- Drives the hollow input shaft of a robot's shoulder gear from a toothed belt.
- Shaft, pointing down: 38 mm outside, 29 mm bore, with four M3 threads, 8 deep, on a 33.5 mm circle in its end face.
- Belt: HTD 5M, 9 wide, its middle 5 mm below the shaft's end. 32 teeth are needed for the ratio. The other pulley has flanges.
- A cable tube, 27 mm outside, passes through the middle; it turns with the arm, not with the shaft.
- Above: a plate 2.5 mm over the shaft's end, with a 60 mm hole round the shaft.
- 1 N m continuous, 3 N m at peak; 3700 rpm. Made 200 times a year.

At 3700 rpm the pulley must run true, so it centres on the shaft's outside instead of on its screws. A collar, 38 inside and 44 outside, reaches 4 mm up over the shaft, with a lead-in chamfer. It enters the plate's 60 mm hole freely.

The tooth gaps go down to a radius of 22.7 mm and the collar's is 22, so the cutter runs straight out over it. The blank is turned from 6061 first, then the 32 gaps are milled; anodising gives the teeth a hard skin.

The toothed part is 10 wide for the 9 mm belt. It has no flanges, since the other pulley guides the belt, which can then slide on from below. The 28 mm bore clears the cable tube by 0.5 mm all round.

Four M3 screws carry the torque: 3 / 0.01675 / 4 = 45 N each, easily held by friction.

CAD program (CadQuery, mm):

```python
"""Shoulder pulley. The middle of the teeth lies at z = 0 and the collar points up; the shaft's end bears at z = 5."""

import math
import cadquery as cq

CLEARANCE = {2.5: 2.9, 3: 3.4, 4: 4.5, 5: 5.5, 6: 6.6}  # ISO 273, medium
HTD_5M = dict(pitch=5, line=0.57, root=1.56, depth=2.2, back=1.7, wide=9, pulley=10, rim=0.8)
GROOVE_FLARE = 6  # degrees, the flanks of an HTD gap
TOOTH_TIP_R = 0.48  # HTD 5M
PULLEY_W = HTD_5M["pulley"]
LEAD_IN = 0.5  # chamfer of seats and spigots
PLAY = 0.04  # margin for finding the corners of the tooth tips


def pulley_r(teeth, form=HTD_5M):
    return teeth * form["pitch"] / (2 * math.pi) - form["line"]


GEAR_TEETH = 32
BIG_GEAR = dict(foot=85, head=110, step=20, high=46, foot_circle=77, head_circle=102, shaft=38, bore=29, pilot=50)  # hollow strain wave unit, size 25
GEAR_PULLEY_HUB = 44
GEAR_PULLEY_RECESS = 4


def tooth_gap(form, height):
    """One gap of an HTD pulley, its root circle on the origin and its mouth towards +x."""
    root, end = form["root"], form["pitch"] / 2
    flare = math.radians(GROOVE_FLARE)
    x, y = -root * math.sin(flare), root * math.cos(flare)
    mouth = (root + end * math.sin(flare)) / math.cos(flare)
    return (
        cq.Workplane("XY")
        .moveTo(x, -y)
        .threePointArc((-root, 0), (x, y))
        .lineTo(end, mouth)
        .lineTo(end, -mouth)
        .close()
        .extrude(height, both=True)
    )


gear = BIG_GEAR

r, half, top = pulley_r(GEAR_TEETH), PULLEY_W / 2, PULLEY_W / 2 + GEAR_PULLEY_RECESS
bore_r, seat_r, hub_r = gear["bore"] / 2 - 0.5, gear["shaft"] / 2, GEAR_PULLEY_HUB / 2

pulley = (
    cq.Workplane("XZ")
    .polyline([
        (bore_r, -half), (r, -half), (r, half), (hub_r, half), (hub_r, top),
        (seat_r + LEAD_IN, top), (seat_r, top - LEAD_IN), (seat_r, half), (bore_r, half),
    ])
    .close()
    .revolve(360, (0, 0, 0), (0, 1, 0))
)

gap = tooth_gap(HTD_5M, top).val()
gaps = (
    cq.Workplane("XY")
    .polarArray(r - HTD_5M["depth"] + HTD_5M["root"], 0, 360, GEAR_TEETH)
    .eachpoint(lambda loc: gap.moved(loc))
)
pulley = (
    pulley.cut(gaps)
    .edges("|Z")
    .filter(lambda e: math.hypot(e.Center().x, e.Center().y) > r - PLAY)
    .fillet(TOOTH_TIP_R)
)

shaft_holes = (
    cq.Workplane("XY")
    .polarArray((gear["shaft"] + gear["bore"]) / 4, 45, 360, 4)
    .circle(CLEARANCE[3] / 2)
    .extrude(half, both=True)
)
result = pulley.cut(shaft_holes)
```
